A toothed belt drives a robot's wrist along the outside of its fork. Fingers, dust and sacks must be kept off it.

Datum: the wrist axis, on the fork's machined joint face, x toward the motor.

- The joint face is a tapered oval, 85 mm in radius round x = 0 and 68 mm round x = 207.5.
- M4 threads, 11 mm deep, at (-87, 0), (-22.5, ±84), (143.5, ±67) and (269.5, 0). The first three stand in lugs outside the oval.
- Two pulleys, at x = 0 and 207.5, reach 26 mm from their centres. With their shafts they stand 19.5 mm above the joint. The motor's shifts by up to 2.5 mm to tighten the belt.
- Liquid gasket on the joint, splashes outside.
- The arm brushes past loads, so the outside should be smooth.
- 300 a year, and dies can't be paid for.

The shafts stand 19.5 mm above the joint, so I give the cover 21 mm inside and a 4 mm crown, 25 mm in all. The clearance is only 1.5 mm, but nothing moves toward the crown, and a lower cover catches less.

It is sand cast in A356 and treated to T6, which suits 300 a year with a simple pattern. The sides lean by 1.5° for the draw, and the crown's edge has a 15 mm radius so that loads slide off.

Three threads lie outside the oval at the large end. There the cover has round ears of 14 mm, only 12 mm high. The other three screws go down through bosses inside the shell, with their heads sunk 13 mm. All six thus have the same 12 mm of metal under the head and take one length of screw. The joint face is milled flat for the gasket, and the holes are drilled on the mill too.

The three bosses inside are over 20 mm tall, and straight ones would tear the sand on the draw. They have the same 1.5° as the sides, so that they widen from 14 mm at the joint to about 15 mm at the crown.

CAD program (build123d, mm):

```python
"""Belt cover, in the frame of the robot's forearm: the wrist axis is at x = -1020, z = 0, the joint face at y = 118, and the crown looks to +y.
With far = False the same functions make the cable cover on the fork's other side."""

import functools
import math
from collections import namedtuple
from build123d import *

FOREARM_LENGTH = 1020  # from the origin to the wrist axis, toward -x
STOCK = 3
COVER_DRAFT = 1.5
LEAD = 0.8  # lead-in chamfer of seats and spigots
DOWEL_PLAY, DOWEL_ROOM = 0.04, 1  # play across the slot or the head's lands, and room at each end of the slot
SQUEEZED, GROOVE_WIDE = 0.78, {1.5: 2, 2: 2.5, 3: 4}  # O-ring grooves: depth as a share of the cord, width by cord
UP = (0, 0, 1)
FAR = (0, 1, 0)
NEAR = (0, -1, 0)
REAR = (1, 0, 0)
Metric = namedtuple("Metric", "pitch clear head sink key")
METRIC = {
    3: Metric(0.5, 3.4, 5.5, 6.5, 2.5), 4: Metric(0.7, 4.5, 7, 8, 3), 5: Metric(0.8, 5.5, 8.5, 10, 4), 6: Metric(1, 6.6, 10, 11, 5),
    8: Metric(1.25, 9, 13, 15, 6), 10: Metric(1.5, 11, 16, 18, 8), 12: Metric(1.75, 13.5, 18, 20, 10), 16: Metric(2, 17.5, 24, 26, 14),
}
ZERO_5 = 60.5
WRIST_ZERO_PIN = 6
HATCH_5_X = -630
HATCH_5_Y = 70
HATCH_5_PAD = (108, 64)
HATCH_5_PITCH = (92, 40)
Coupling = namedtuple("Coupling", "thread body long pitch z")
POWER_6, SIGNAL_6 = Coupling(17, 21, 38, 30, 20), Coupling(12, 15, 34, 24, -20)
PLUG_6_X = -905
FORK_HALF = 68
FORK_RING = 85
FORK_NEAR, FORK_NEAR_IN, FORK_FAR_IN, FORK_FAR = -112, -86, 88, 118
NEAR_FLOOR, FAR_FLOOR = -98, 102
NEAR_COVER_HIGH, FAR_COVER_HIGH, COVER_WALL = 20, 25, 4
COVER_PANEL, COVER_RAMP, COVER_SCREWS_IN = 4, 8, (48, 40)  # the raised middle of the cable cover, and its side screws from the wrist axis and the motor's
BELT_PITCH = 5
BELT_TEETH = 113
PULLEY_TEETH = 30
WRIST_X = -FOREARM_LENGTH
MOTOR_5_X = WRIST_X + BELT_PITCH * (BELT_TEETH - PULLEY_TEETH) / 2
CASE_5 = 152
CASE_5_BODY = 126
CASE_5_PCD = 140
PIVOT_PILOT = 91
PIVOT_FLANGE = 110
PIVOT_PCD = 101


def corner(before, at, after):
    """Where an outline enters and leaves a corner (u, v, size), and the middle of its arc: a size over 0 rounds it, under 0 chamfers it."""
    p, size = Vector(*at[:2]), at[2] if len(at) > 2 else 0
    a, b = (Vector(*before[:2]) - p).normalized(), (Vector(*after[:2]) - p).normalized()
    if size <= 0:
        return p - a * size, None, p - b * size
    half = math.acos(a.dot(b)) / 2
    run = size / math.tan(half)
    return p + a * run, p + (a + b).normalized() * (size / math.sin(half) - size), p + b * run


def corners(points):
    return [corner(points[k - 1], p, points[(k + 1) % len(points)]) for k, p in enumerate(points)]


def outline(points, plane=Plane.XY):
    """A closed sketch through corners (u, v) or (u, v, size) on a plane."""
    edges, marks = [], corners(points)
    for (start, middle, end), (onward, _, _) in zip(marks, marks[1:] + marks[:1]):
        if middle is not None:
            edges.append(Edge.make_three_point_arc(start, middle, end))
        elif (end - start).length > 1e-6:
            edges.append(Edge.make_line(start, end))
        if (onward - end).length > 1e-6:
            edges.append(Edge.make_line(end, onward))
    return plane * Face(Wire(edges))


def oblong(wide, high, radius, at=(0, 0)):
    return [(at[0] + i * wide / 2, at[1] + k * high / 2, radius) for i, k in ((-1, -1), (1, -1), (1, 1), (-1, 1))]


def both_sides(half):
    """An outline from its half on one side of the u axis."""
    return half + [(p[0], -p[1], *p[2:]) for p in half[::-1]]


def side(y):
    """Sketch plane with u = x and v = z."""
    return Plane.XZ.offset(-y)


def facing(at, out):
    """A frame at a point, with its z along a direction."""
    z = Vector(out).normalized()
    x = Vector(FAR if abs(z.X) > 0.99 else REAR)
    return Plane(at, x_dir=x - z * x.dot(z), z_dir=z).location


def turned(points, at=(0, 0, 0), out=UP):
    """The half section (radius, height) and the axis of a revolve."""
    frame = Plane(facing(at, out))
    return outline(points, Plane(frame.origin, frame.x_dir, -frame.y_dir)), Axis(at, out)


def sleeve(outer, start, end, inner=0, edge=0):
    """Half section of a cylinder or ring, from diameters."""
    return [(inner / 2, start), (outer / 2, start, edge), (outer / 2, end, edge), (inner / 2, end)]


def circle_of(at, out, pcd, angles, start=0):
    """Points on a bolt circle; angles is a list or a number of even steps."""
    angles = [start + 360 * k / angles for k in range(angles)] if isinstance(angles, int) else angles
    return [(facing(at, out) * Rot(0, 0, a) * Pos(pcd / 2, 0, 0)).position for a in angles]


def hull(x0, r0, x1, r1, plane):
    """Two circles on the u axis and the tangents between them."""
    sine = (r0 - r1) / (x1 - x0)
    a, b = [(x + r * sine, r * math.sqrt(1 - sine ** 2)) for x, r in ((x0, r0), (x1, r1))]
    low_a, low_b = (a[0], -a[1]), (b[0], -b[1])
    return plane * Face(Wire([Edge.make_line(a, b), Edge.make_three_point_arc(b, (x1 + r1, 0), low_b),
                              Edge.make_line(low_b, low_a), Edge.make_three_point_arc(low_a, (x0 - r0, 0), a)]))


Facing = namedtuple("Facing", "name at out d inner above open", defaults=(0, STOCK, False))
Field = namedtuple("Field", "name at out points above open", defaults=(STOCK, False))
Seat = namedtuple("Seat", "name at out d deep cast inner lead", defaults=(0, (LEAD, 45)))
Holes = namedtuple("Holes", "name spots out d deep kind sink through pitch", defaults=("drill", None, False, None))
DowelSlot = namedtuple("DowelSlot", "name at out way d deep")
Groove = namedtuple("Groove", "name at out bore cord")
POINT = 140


def tapped(name, spots, out, d, deep, through=False, pitch=None):
    return Holes(name, spots, out, d, deep, "tap", None, through, pitch or METRIC[d].pitch)


def cleared(name, spots, out, screw, deep, sunk=0):
    return Holes(name, spots, out, METRIC[screw].clear, deep, "drill", (METRIC[screw].sink, sunk) if sunk else None, True)


def reamed(name, spots, out, d, deep, through=False):
    return Holes(name, spots, out, d, deep, "ream", None, through)


def pilot_hole(holes):
    """Diameter and full depth of the drill that goes first."""
    if holes.kind == "tap":
        return round(holes.d - holes.pitch, 1), holes.deep + (1 if holes.through else math.ceil(2.5 * holes.pitch))
    if holes.kind == "ream":
        return holes.d - 0.15, holes.deep + 1
    return holes.d, holes.deep + (1 if holes.through else 0)


def slot_rim(slot, inset=0):
    """Outline of a dowel's slot, with u along its way."""
    wide = slot.d + DOWEL_PLAY - 2 * inset
    return oblong(wide + 2 * DOWEL_ROOM, wide, wide / 2)


def tool_bodies(cut, point):
    """What a machined feature takes away."""
    if isinstance(cut, DowelSlot):
        return [Solid.extrude(outline(slot_rim(cut), Plane(cut.at, cut.way, cut.out).offset(-cut.deep)), Vector(cut.out) * (cut.deep + 1))]
    if isinstance(cut, Field):
        return [Solid.extrude(outline(cut.points, Plane(facing(cut.at, cut.out))), Vector(cut.out) * (cut.above + 1))]
    if isinstance(cut, Facing):
        section, spots = sleeve(cut.d, 0, cut.above + 1, cut.inner), [cut.at]
    elif isinstance(cut, Groove):
        middle, wide = cut.bore + cut.cord, GROOVE_WIDE[cut.cord]
        section, spots = sleeve(middle + wide, -SQUEEZED * cut.cord, 1, middle - wide), [cut.at]
    elif isinstance(cut, Seat):
        r, (lead, angle) = cut.d / 2, cut.lead
        section, spots = [(0, -cut.deep), (r, -cut.deep), (r, -lead), (r + lead * math.tan(math.radians(angle)), 0), (0, 0)], [cut.at]
    else:
        (core, deep), r, spots = pilot_hole(cut), cut.d / 2, cut.spots
        if cut.through:
            section = [(0, -deep), (r, -deep)]
        else:
            section = [(0, -deep - core / 2 / math.tan(math.radians(point / 2))), (core / 2, -deep)]
            section += {"drill": [], "tap": [(core / 2, -cut.deep), (r, -cut.deep)], "ream": [(r, -deep)]}[cut.kind]
        if cut.sink:
            r = cut.sink[0] / 2
            section += [(cut.d / 2, -cut.sink[1]), (r, -cut.sink[1])]
        section += [(r, 1), (0, 1)]
    body = Solid.revolve(outline(section, Plane.XZ), 360, Axis.Z)
    return [body.moved(facing(spot, cut.out)) for spot in spots]


def machine(cuts, point=POINT):
    """Takes a list of machined features out of the part that is being built."""
    for cut in cuts:
        add(tool_bodies(cut, point), mode=Mode.SUBTRACT)


def cover_spots(y, far):
    """The six screws of a fork cover; on the far side three stand in lugs round the ring."""
    edge, ring = FORK_HALF - 6, FORK_RING + 2
    if not far:
        spots = [(WRIST_X - edge, 0), (MOTOR_5_X + edge, 0)] + [(x, s * edge) for x in (WRIST_X + COVER_SCREWS_IN[0], MOTOR_5_X - COVER_SCREWS_IN[1]) for s in (1, -1)]
    else:
        spots = [(WRIST_X + ring * math.cos(math.radians(a)), ring * math.sin(math.radians(a))) for a in (105, 180, 255)]
        spots += [(MOTOR_5_X + edge, 0)] + [(MOTOR_5_X - 64, s * (edge + 5)) for s in (1, -1)]
    return [(x, y, z) for x, z in spots]


PLATE_5_SPOTS = [(u, s * 50) for u in (-32, 8) for s in (1, -1)]
PLUG_6_SCREWS = tapped("connector screws", [(PLUG_6_X, NEAR_FLOOR - STOCK, c.z + k * c.pitch / 2) for c in (POWER_6, SIGNAL_6) for k in (1, -1)], NEAR, 4, 9)
HATCH_5_SPOTS = [p[:2] for p in oblong(*HATCH_5_PITCH, 0)]
HATCH_5_FACE = Field("hatch face", (HATCH_5_X, HATCH_5_Y, 0), FAR, oblong(HATCH_5_PAD[0] + 6, HATCH_5_PAD[1] + 4, 0), open=True)
HATCH_5_SCREWS = tapped("hatch screws", [(HATCH_5_X + u, HATCH_5_Y, v) for u, v in HATCH_5_SPOTS], FAR, 5, 10)
FOREARM_FAR = [
    Field("cover face", ((WRIST_X + MOTOR_5_X - 25) / 2, FORK_FAR, 0), FAR, oblong(384, 190, 0), open=True),
    Facing("reducer face", (WRIST_X, FAR_FLOOR, 0), FAR, CASE_5 + 2, CASE_5_BODY - 10),
    Seat("reducer pilot", (WRIST_X, FAR_FLOOR, 0), FAR, CASE_5_BODY, FAR_FLOOR - FORK_FAR_IN + 1, CASE_5_BODY - 2 * STOCK, CASE_5_BODY),
    Field("motor plate face", (MOTOR_5_X - 15, FAR_FLOOR, 0), FAR, both_sides([(-39, 59, 9), (36, 59, 20), (67, 30, 20)]), FORK_FAR - FAR_FLOOR),
    tapped("reducer screws", circle_of((WRIST_X, FAR_FLOOR, 0), FAR, CASE_5_PCD, 12, 15), FAR, 6, FAR_FLOOR - FORK_FAR_IN, True),
    tapped("motor plate screws", [(MOTOR_5_X + u, FAR_FLOOR, v) for u, v in PLATE_5_SPOTS], FAR, 5, 15),
    tapped("cover screws", cover_spots(FORK_FAR, True), FAR, 4, 11),
    HATCH_5_FACE,
    HATCH_5_SCREWS,
]
FOREARM_NEAR = [
    Field("cover face", ((WRIST_X + MOTOR_5_X) / 2, FORK_NEAR, 0), NEAR, oblong(354, 146, 0), open=True),
    Facing("pivot face", (WRIST_X, NEAR_FLOOR, 0), NEAR, PIVOT_FLANGE + 2, PIVOT_PILOT - 10),
    Seat("pivot pilot", (WRIST_X, NEAR_FLOOR, 0), NEAR, PIVOT_PILOT, FORK_NEAR_IN - NEAR_FLOOR + 1, PIVOT_PILOT - 2 * STOCK, PIVOT_PILOT),
    tapped("pivot screws", circle_of((WRIST_X, NEAR_FLOOR, 0), NEAR, PIVOT_PCD, 6, 30), NEAR, 5, FORK_NEAR_IN - NEAR_FLOOR, True),
    tapped("cover screws", cover_spots(FORK_NEAR, False), NEAR, 4, 11),
    reamed("zero hole of axis 5", [(WRIST_X + ZERO_5, NEAR_FLOOR - STOCK, 0)], NEAR, WRIST_ZERO_PIN, FORK_NEAR_IN - NEAR_FLOOR + STOCK, True),
    PLUG_6_SCREWS,
]
COVER_LAND = {False: NEAR_COVER_HIGH - 8, True: FAR_COVER_HIGH - 13}  # metal under the screw heads


def cover_cuts(far):
    joint, out, high = (FORK_FAR, FAR, FAR_COVER_HIGH) if far else (FORK_NEAR, NEAR, NEAR_COVER_HIGH)
    face = (FOREARM_FAR if far else FOREARM_NEAR)[0]._replace(name="joint face", out=NEAR if far else FAR)
    return [cleared("screws", cover_spots(joint + out[1] * high, far), out, 4, high + STOCK, high - COVER_LAND[far]), face]


@functools.cache
def cover_bodies(far):
    """The outside of a cover as cast, and the room in it."""
    joint, out, high, ring = (FORK_FAR, FAR, FAR_COVER_HIGH, FORK_RING) if far else (FORK_NEAR, NEAR, NEAR_COVER_HIGH, FORK_HALF)
    start, crown, slope = joint - out[1] * STOCK, -1 if far else 0, math.tan(math.radians(COVER_DRAFT))

    def drafted(inset, rise):
        return [hull(WRIST_X, ring - inset - slope * h, MOTOR_5_X, FORK_HALF - inset - slope * h, side(start + out[1] * h)) for h in (0, rise)]

    def dome(inset, rise, edge):
        """The cable cover's middle stands higher, between two creases at its side screws."""
        with BuildPart() as low:
            loft(drafted(inset, rise), ruled=True)
            fillet(low.faces().sort_by(Axis.Y)[crown].edges(), edge)
        if far:
            return low.part
        top, front, rear = start - rise, WRIST_X + COVER_SCREWS_IN[0] + 5 + inset / 2, MOTOR_5_X - COVER_SCREWS_IN[1] - 5 - inset / 2
        with BuildPart() as panel:
            loft(drafted(inset + 1, rise + COVER_PANEL), ruled=True)
            fillet(panel.faces().sort_by(Axis.Y)[crown].edges(), edge + 3)
            extrude(outline([(front - 3 * COVER_RAMP, top + 3 * COVER_PANEL), (rear + 3 * COVER_RAMP, top + 3 * COVER_PANEL), (rear - 2 * COVER_RAMP, top - 2 * COVER_PANEL),
                             (front + 2 * COVER_RAMP, top - 2 * COVER_PANEL)]), FORK_RING, both=True, mode=Mode.INTERSECT)
            add(low.part)
        return panel.part

    with BuildPart() as hollow:
        add(dome(COVER_WALL + 1, high + STOCK - COVER_WALL, 12 if far else 8))
        for spot in cover_spots(start, far)[3 * far:]:  # the bosses inside widen toward the crown, for the draw
            root = high + STOCK
            revolve(*turned([(0, -2), (7 - 2 * slope, -2), (7 + slope * root, root), (0, root)], spot, out), mode=Mode.SUBTRACT)
    with BuildPart() as cover:
        add(dome(0, high + STOCK, 15 if far else 11))
        for spot in cover_spots(start, far)[:3 * far]:
            land = STOCK + COVER_LAND[far]
            revolve(*turned([(0, 0), (7, 0), (7 - slope * land, land), (0, land)], spot, out))
    return cover.part, hollow.part


far = True

outside, room = cover_bodies(far)
with BuildPart() as cover:
    add(outside)
    add(room, mode=Mode.SUBTRACT)
    machine(cover_cuts(far))

result = cover.part
```
